Carry a rover's wheel axle through its side wall, dry inside. Datum is the wall's outer face. The 3 mm wall has a 56.2 mm hole; a 10 mm plate behind it has a 56 mm bore and six M5 threads on a 68 mm circle, and the wall has a 6 mm hole in front of each thread. A 6204 bearing (47 x 14) sits from 16 to 2 mm inside the datum and fixes the axle endways. A 6004 (42 x 12) sits from 26 to 38 mm outside and mustn't share that duty. A 28 x 40 x 7 shaft seal follows from 41.5 mm. The turning hub starts at 50 mm, and a pulley ends 23 mm inside. The worst wheel load puts 2.4 kN on the outer bearing. IP54, 400 a year.

The two bearings must line up, so both seats open toward the inner end and can be bored in one setting: 47 mm, then 42 mm. The 6204 is held between the step and a circlip. The 6004 has 0.5 mm free before its shoulder, so the two bearings can't be jammed against each other. The seal's 40 mm seat is bored from the other end.

Outside, a 56 mm pilot 21 mm long centres the housing in the thick plate, not in the wall. An 84 mm flange, 6 mm thick, rests on the wall, with six 5.5 mm holes. An O-ring groove in its inner face runs round outside the screws, so water under the flange can't reach them; their heads need sealing washers.

The 52 mm nose ends at 49 mm, 1 mm short of the hub. 2.4 kN acting 26 mm from the flange gives only about 8 MPa there, so 6061 is ample. Turned, drilled, and clear-anodised with the seats masked.

The model, in build123d:

```python
"""Bearing housing. z points outward from its inner end; the wall's outer face is at z = 21."""

from functools import cache
from math import cos, radians, sin
from build123d import *

EDGE = 0.5  # lead-in on turned and bored edges
CLEAR = {3: 3.4, 4: 4.5, 5: 5.5, 6: 6.6, 8: 9}
AXLE_D = 20
SEAL_D = 40
FIXED_BEARING, BEARING = (AXLE_D, 29, 47, 14), (AXLE_D, 27, 42, 12)  # 6204 inboard, 6004 outboard: bore, inner ring, outside, width
PILOT_D = 56
HOUSING_PCD = 68
HOUSING = [(PILOT_D - 0.04, 21), (84, 27), (52, 70)]  # (diameter, up to z)
HOUSING_BORE = [(FIXED_BEARING[2], 19), (BEARING[2], 59.5), (34, 62.5), (SEAL_D, 70)]  # the last is the DIN 3760 seal's seat
RING_GROOVE, CLIP_GROOVE = (76, 2.5, 1.6), (49.5, 3.1, 5)  # O-ring 76 x 2 in the flange, round its screws; DIN 472 circlip
ON_BASE = (Align.CENTER, Align.CENTER, Align.MIN)


def circle_of(count, diameter, start=0):
    return [(diameter / 2 * cos(a), diameter / 2 * sin(a)) for a in (radians(start + k * 360 / count) for k in range(count))]


def span(x0, x1, y0, y1):
    return [(x0, y0), (x1, y0), (x1, y1), (x0, y1)]


def rod(d, z0, z1, places=((0, 0),), mode=Mode.ADD):
    with Locations(*places), Locations((0, 0, z0)):
        Cylinder(d / 2, z1 - z0, align=ON_BASE, mode=mode)


def bore(d, z0, z1, places=((0, 0),)):
    rod(d, z0, z1, places, Mode.SUBTRACT)


def spun(points, mode=Mode.ADD):
    """A section of (radius, z) revolved about z."""
    with BuildSketch(Plane.XZ) as section:
        Polygon(*points, align=None)
    revolve(section.sketch, Axis.Z, mode=mode)


def contour(steps, inside=False):
    """(radius, z) along a stepped shaft or bore, with a lead-in on every edge that stands out."""
    way, points, z0 = (1 if inside else -1), [], 0
    for k, (d, z1) in enumerate(steps):
        before, after = (way * (steps[j][0] - d) if 0 <= j < len(steps) else 9 for j in (k - 1, k + 1))
        points += [(d / 2 + way * EDGE, z0), (d / 2, z0 + EDGE)] if before > 2 else [(d / 2, z0)]
        points += [(d / 2, z1 - EDGE), (d / 2 + way * EDGE, z1)] if after > 2 else [(d / 2, z1)]
        z0 = z1
    return points


def turned(steps, bores=None):
    spun(contour(steps) + (contour(bores, True)[::-1] if bores else [(0, steps[-1][1]), (0, 0)]))


@cache
def make_bearing_housing():
    (d, wide, deep), seat = RING_GROOVE, HOUSING[0][1]
    with BuildPart() as housing:
        turned(HOUSING, HOUSING_BORE)
        spun(span(d / 2, d / 2 + wide, seat, seat + deep), Mode.SUBTRACT)
        bore(*CLIP_GROOVE)
        bore(CLEAR[5], HOUSING[0][1], HOUSING[1][1], circle_of(6, HOUSING_PCD))
    return housing.part


result = make_bearing_housing()
```
